Please design the fixed lower cutter for a turret punch press. Datum: the holder's flat pocket floor is z = 0, on the pocket's axis. The die's diameter is 88.88 to 88.90 mm and its cutting face is at z = 30.0 mm. The floor is open under the slot for slugs.

The holder's key needs a keyway 6.35 mm wide and 7 mm deep from the diameter, in line with the slot or a quarter turn round, as the customer chooses.

The punch, 11.13 x 50.80 mm with full-round ends, comes down on the axis through mild steel of 1.5 to 3 mm, usually 2 mm, with up to 120 kN. Runs are long and oily. Slugs must fall clear.

Sheet edges drooping 2 mm must ride over the die, even after 2.5 mm of regrinding and shimming. We need 3,000 a year, with slot sizes varying by order.

Long runs under 120 kN call for a hard edge, so the die is solid D2 tool steel. Blanks are turned from bar, milled, hardened and ground in batches. The slot and two keyways are then wire-cut to order in one setting, to keep them true.

The slot is 11.43 x 51.10 mm, giving 0.15 mm a side, or 15% of 2 mm sheet in all. Behind the edge is about 5 mm of straight land, so 2.5 mm of regrinding leaves half of it. Below that, a relief of 12.5 x 52.5 mm clears a tipped 3 mm slug, 11.8 mm over its corners.

The 5.5 mm high ramp keeps 3 mm after regrinding for a 2 mm droop. At 12 mm wide, it lets the 7 mm keyways end 2.3 mm below a new face. Past that, their edges need stoning.

A shallow recess leaves a seat ring of about 2,900 mm², loaded to 41 MPa on average.

CAD program (FreeCAD, mm):

```python
"""Die body. As it stands in the press: seat at z = 0, cutting face on top."""

import FreeCAD as App
import Part
from FreeCAD import Vector

DIE_D = 88.9
DIE_TOLERANCE = 0.02  # all of it under size, for a slip fit in the holder
GROUND_D = DIE_D - DIE_TOLERANCE / 2
DIE_H = 30
LEAD_H, LEAD_W = 3.5, 2.5  # chamfer at the seat, leads the die into its holder
RAMP_H = 5.5  # chamfer round the cutting face, lets the sheet ride up
RAMP_W = 12  # wider than the keyways are deep, so that they end below the sheet
RAMP_BLEND = 5  # radius from the ramp into the cutting face
RECESS_D = 57
RECESS_DEPTH = 0.4
RECESS_FILLET = 0.8
PUNCH_W, PUNCH_L = 11.13, 50.8
CLEARANCE = 0.3  # best for 2 mm mild steel (15%); its limits are 1.5 and 3 mm
OPENING_W, OPENING_L = PUNCH_W + CLEARANCE, PUNCH_L + CLEARANCE
LAND = 5  # straight wall behind the edge, outlasts 3.2 of regrinding
RELIEF_W, RELIEF_L = 12.5, 52.5
RELIEF_FILLET = 1  # under the land
KEY_W, KEY_DEPTH, KEY_FILLET = 6.35, 7, 0.3
KEY_COUNT, KEY_SPACING = 2, 90


def fillet_top(shape, radius):
    """Round all edges of the top face."""
    top = max(e.CenterOfMass.z for e in shape.Edges)
    return shape.makeFillet(
        radius, [e for e in shape.Edges if e.CenterOfMass.z > top - 1e-4])


def make_slot(length, width, height):
    """Upright slot along Y, centred on the origin, with its overall length."""
    x, y = width / 2, (length - width) / 2
    wire = Part.Wire([
        Part.makeLine(Vector(x, -y, 0), Vector(x, y, 0)),
        Part.Arc(Vector(x, y, 0), Vector(0, length / 2, 0), Vector(-x, y, 0)).toShape(),
        Part.makeLine(Vector(-x, y, 0), Vector(-x, -y, 0)),
        Part.Arc(Vector(-x, -y, 0), Vector(0, -length / 2, 0), Vector(x, -y, 0)).toShape(),
    ])
    return Part.Face(wire).extrude(Vector(0, 0, height))


r = GROUND_D / 2

# Turned blank with both chamfers and the recess
lead = Part.makeCone(r - LEAD_W, r, LEAD_H)
body = Part.makeCylinder(r, DIE_H - LEAD_H - RAMP_H, Vector(0, 0, LEAD_H))
ramp = Part.makeCone(r, r - RAMP_W, RAMP_H, Vector(0, 0, DIE_H - RAMP_H))
die = lead.fuse(body).fuse(ramp).removeSplitter()
die = fillet_top(die, RAMP_BLEND)
recess = Part.makeCylinder(RECESS_D / 2, DIE_H, Vector(0, 0, RECESS_DEPTH - DIE_H))
die = die.cut(fillet_top(recess, RECESS_FILLET))

# Stepped slug relief
relief = make_slot(RELIEF_L, RELIEF_W, DIE_H - LAND)
die = die.cut(fillet_top(relief, RELIEF_FILLET))

# Land; its square, unbroken rim is the cutting edge
die = die.cut(make_slot(OPENING_L, OPENING_W, DIE_H))

# Keyways
keyway = Part.makeBox(2 * KEY_DEPTH, KEY_W, DIE_H, Vector(r - KEY_DEPTH, -KEY_W / 2, 0))
keyway = keyway.makeFillet(
    KEY_FILLET, [e for e in keyway.Edges if abs(e.Length - DIE_H) < 1e-4])
for i in range(KEY_COUNT):
    die = die.cut(keyway.rotated(Vector(0, 0, 0), Vector(0, 0, 1), i * KEY_SPACING))

result = die.removeSplitter()
Part.show(result)
```
